Thumbs steer our toy drone with two sticks, and this is the cap on top of each: 200,000 a year. Heights count from the stick's pivot.

The stem is 6.4 mm across up to a shoulder at 22.4. Above that a 4.2 mm spigot rises 4 mm, with a 1.3 mm pilot hole for a 1.7 x 6 mm screw from above. The stick swings 25° every way inside a fixed collar that is 27 mm across at its top, at height 16.1, and the cap must never touch it.

Allow 5 N sideways from the thumb. Thumbs get sweaty and mustn't slip, and nothing sharp should press into the skin.

Grip comes first, so the cap is a 19.5 mm disc with a dished top and a rim cut into 24 teeth by narrow flutes. The rim's outer edge is bevelled to spare the thumb. It also presses on the teeth's edges along the flutes and on the mouth of the screw's well; left square, with no radius, both would miss the call for nothing sharp. So the well's mouth is rounded to 0.2 mm, and the teeth are bevelled by 0.2 to 0.3 mm along the flutes. A bevel suits them better than a round, because the flutes fade out towards the dish and are too shallow there for a 0.2 mm radius. All of this draws straight out of a mould, in ABS.

A sleeve fits over the spigot and stands on the stem's shoulder. With the thumb at height 32.7, 5 N bends its foot by 5 x 10.3 = 52 N mm. A 6.6 mm tube with a 4.4 mm bore has a section modulus of 23 mm³, so the stress is only about 2 MPa.

The screw head sinks into a well in the middle, below the thumb, and clamps a 1.3 mm web onto the spigot. At 25° the sleeve's foot comes closest to the collar: its lower edge is then at 22.4 cos 25° − 3.3 sin 25° = 18.9, almost 3 mm above it.

The part in FreeCAD (millimetres):

```python
"""Stick cap. About the stick's pivot."""

import math
import FreeCAD as App
import Part
from FreeCAD import Vector

CLEAR = 1.9
WELL = 3.6
STICK_PIVOT = 36.6
STEM_D = 6.4
STEM_TOP = 59
SPIGOT_D = 4.2
SPIGOT_L, CAP_WEB = 4, 1.3
CAP_D = 19.5
CAP_TOP = 69.3
CAP_FLUTES = 24

ORIGIN, AXIS = Vector(0, 0, 0), Vector(0, 0, 1)


def tan(degrees):
    return math.tan(math.radians(degrees))


def polygon(points):
    """A flat face with these corners."""
    corners = [Vector(*p) for p in points]
    return Part.Face(Part.makePolygon(corners + corners[:1]))


def turned(*profile):
    """A body of revolution about z, from (radius, height)."""
    return polygon([(x, 0, z) for x, z in profile]).revolve(ORIGIN, AXIS, 360)


low, top, r = STEM_TOP - STICK_PIVOT, CAP_TOP - STICK_PIVOT, CAP_D / 2
seat = low + SPIGOT_L
cap = turned((SPIGOT_D / 2 + 0.1, low), (STEM_D / 2 + 0.1, low), (STEM_D / 2 + 0.3, top - 3), (r - 2.6, top - 2.4), (r - 2.2, top - 4), (r, top - 4), (r - 0.2, top - 1.6), (r - 1.6, top), (r - 3.2, top),
             (r - 3.8, top - 0.8), (4.4, top - 0.9), (4, top - 0.4), (2.1, top - 0.4), (WELL / 2, seat + CAP_WEB), (CLEAR / 2, seat + CAP_WEB), (CLEAR / 2, seat), (SPIGOT_D / 2 + 0.05, seat))
mouth = [e for e in cap.Edges if isinstance(e.Curve, Part.Circle) and abs(e.Curve.Radius - 2.1) < 0.01 and abs(e.Curve.Center.z - (top - 0.4)) < 0.01]
cap = cap.makeFillet(0.2, mouth)
# the seam of the turned faces lies in a flute
cap = cap.rotated(ORIGIN, AXIS, 180 / CAP_FLUTES)

section = [(r - 3.6, top + 0.1), (r - 1.8, top - 0.6), (r - 0.7, top - 1.9), (r - 0.5, top - 4.1), (r + 1, top - 4.1), (r + 1, top + 0.1)]
flute = polygon([(x, -1, z) for x, z in section]).extrude(Vector(0, 2, 0))
# the flute's walls, 0.9 apart at the bottom and drafted
wide = 0.45 + 5 * tan(1.5)
rib = polygon([(r - 4, -0.45, top - 4.5), (r - 4, 0.45, top - 4.5), (r - 4, wide, top + 0.5), (r - 4, -wide, top + 0.5)]).extrude(Vector(6, 0, 0))
# the air round the rim, drawn aslant into the flute from both sides, bevels the teeth's edges for the thumb
air = [(r - 5, top + 0.2), (r - 1.4, top + 0.2), (r, top - 1.4), (r + 0.25, top - 4.4), (r + 3, top - 4.4), (r + 3, top + 2), (r - 5, top + 2)]
bevels = [polygon([(x, s * 0.97, z) for x, z in air]).extrude(Vector(-0.8, -0.8 * s, -0.8)) for s in (-1, 1)]
flute = flute.common(rib.fuse(bevels).removeSplitter()).removeSplitter()

flutes = [flute.rotated(ORIGIN, AXIS, (i + 0.5) * 360 / CAP_FLUTES) for i in range(CAP_FLUTES)]
result = cap.cut(flutes).removeSplitter()
Part.show(result)
```
